- Closes off the air behind a small speaker in a toy's head, so that its rear sound doesn't reach a microphone about 80 mm away. It also clamps the speaker down onto a foam seal.
- Datum: speaker axis, heights from the rear face of the speaker's frame, in mm.
- The frame is 28 across. The magnet is 14 across and 2.7 high. Solder tags reach 10.7 from the axis and are 1.2 high.
- Two leads, 1.0 thick, lie side by side and cross the frame's edge at the top.
- A locating ring, 28.4 across inside, stands round the frame to a height of 1.15. A notch at its top, 2.4 wide at the frame, lets the leads out.
- Two posts, 4.4 across, stand 20.5 to the left and right of the axis. Their ends are at 8.15, with screw holes for 2.2 mm screws.
- Load: the squeeze of the foam seal. Dry, indoors.
- Needed: 30,000 a year.

One part can both seal and clamp if its rim stands on the speaker's frame while its screws pull on the posts. The cup is 8.15 mm deep inside, the height of the posts above the frame, so tightening the screws sets the foam's squeeze.

It is an injection moulding in ABS. The rim is 27.8 mm across, which enters the 28.4 mm ring, and a small chamfer leads it in. The wall is about 1.5 mm and the top 1.6 mm. The inside, 25 mm across, clears the solder tags and leaves about 3.5 cm³ of air behind the speaker.

A notch in the rim, 1.2 mm deep, comes down over the two leads, so no wire is threaded. It widens from 2.4 mm at its roof to 2.8 mm at the rim. The round leads fill only half of its 3.1 mm² section, and the other 1.6 mm² or so would let rear sound out. So a dab of neutral-cure silicone goes under and over the leads at the frame's edge, and the rim comes down into it while it is wet. The dab also sticks the cup to the frame there, and has to be cut before the cup can come off again. Two ears reach the posts. Under each, a shallow cup with a 4.9 mm bore drops 1.2 mm over the post and centres the part before the screws go in.

CAD program (FreeCAD, mm):

```python
"""Speaker cup. Stands with its rim on the speaker's frame, and closes the room behind it. It comes down over the leads, which lie in a notch in its rim."""

import math

import FreeCAD as App
import Part
from FreeCAD import Vector

PARTING_ROW = (-42, 58.5, -40.4, 59, 2, 2.2, 2.35)
BACK_ROWS = (
    (-90, 28, -16, 32.5, 7, 2.7, 2.7),
    (-89, 33.5, -21, 36, 6.5, 2.6, 2.65),
    (-86, 39.5, -26.7, 40.5, 5.5, 2.5, 2.55),
    (-80, 46, -32.8, 46, 4, 2.35, 2.45),
    (-72, 51.5, -37, 51, 3, 2.25, 2.4),
    (-62, 55.5, -39.3, 55.5, 2, 2.2, 2.35),
    (-52, 57.8, -40.1, 58.1, 2, 2.2, 2.35),
    PARTING_ROW,
)
BACK = BACK_ROWS[0][0]
WALL = 2
THIN_WALL = 1.6
RIB = 1.2
PANEL = BACK + WALL
LEAD_IN = 0.3
CLEAR_D = 2.6
PILOT_CUP_BORE, PILOT_CUP_D = 4.9, 7.4  # a cup that locates a piece on its boss
SPEAKER_D = 28
SPEAKER_FLANGE = 2.5
SPEAKER_FOAM_FITTED = 1.35
SPEAKER_FRONT = PANEL + SPEAKER_FOAM_FITTED
LEAD_NOTCH = (2.4, 1.2)
CUP_SCREW_X, CUP_SEAT = 20.5, -76
CUP_RIM = SPEAKER_FRONT + SPEAKER_FLANGE


def slot(length, width, z):
    """A slot's face at height z, with length between its end centres."""
    x, r = length / 2, width / 2
    return Part.Face(Part.Wire([
        Part.LineSegment(Vector(-x, -r, z), Vector(x, -r, z)).toShape(),
        Part.Arc(Vector(x, -r, z), Vector(x + r, 0, z), Vector(x, r, z)).toShape(),
        Part.LineSegment(Vector(x, r, z), Vector(-x, r, z)).toShape(),
        Part.Arc(Vector(-x, r, z), Vector(-x - r, 0, z), Vector(-x, -r, z)).toShape(),
    ]))


def rectangle(width, depth, y, z):
    """A rectangle's wire at height z, centred on (0, y)."""
    a, b = width / 2, depth / 2
    return Part.makePolygon([
        Vector(-a, y - b, z),
        Vector(a, y - b, z),
        Vector(a, y + b, z),
        Vector(-a, y + b, z),
        Vector(-a, y - b, z),
    ])


seat = CUP_SEAT - CUP_RIM
cup = Part.makeCone(SPEAKER_D / 2 - 0.1, SPEAKER_D / 2, seat)
cup = cup.makeChamfer(LEAD_IN, [e for e in cup.Edges if abs(e.CenterOfMass.z) < 1e-4])

disc = Part.makeCylinder(SPEAKER_D / 2, THIN_WALL, Vector(0, 0, seat))
ears = slot(2 * CUP_SCREW_X, PILOT_CUP_D, seat).extrude(Vector(0, 0, THIN_WALL))
plate = disc.fuse(ears).removeSplitter()
cup = cup.fuse(plate).removeSplitter()
cup = cup.cut(Part.makeCone(SPEAKER_D / 2 - 1.5, SPEAKER_D / 2 - 1.6, seat))

# the leads' notch; silicone fills it round them
spread = 2 * LEAD_NOTCH[1] * math.tan(math.radians(10))
notch = Part.makeLoft([
    rectangle(LEAD_NOTCH[0] + spread, 4 * RIB + spread, SPEAKER_D / 2, 0),
    rectangle(LEAD_NOTCH[0], 4 * RIB, SPEAKER_D / 2, LEAD_NOTCH[1]),
], True, True)
cup = cup.cut(notch)

for s in (-1, 1):
    under = Vector(s * CUP_SCREW_X, 0, seat - RIB)
    cup = cup.fuse(Part.makeCone(PILOT_CUP_D / 2 - 0.05, PILOT_CUP_D / 2, RIB, under))
    cup = cup.cut(Part.makeCone(PILOT_CUP_BORE / 2 + LEAD_IN, PILOT_CUP_BORE / 2, RIB, under))
    cup = cup.cut(Part.makeCylinder(CLEAR_D / 2, THIN_WALL, Vector(s * CUP_SCREW_X, 0, seat)))

result = cup.removeSplitter()
Part.show(result)
```
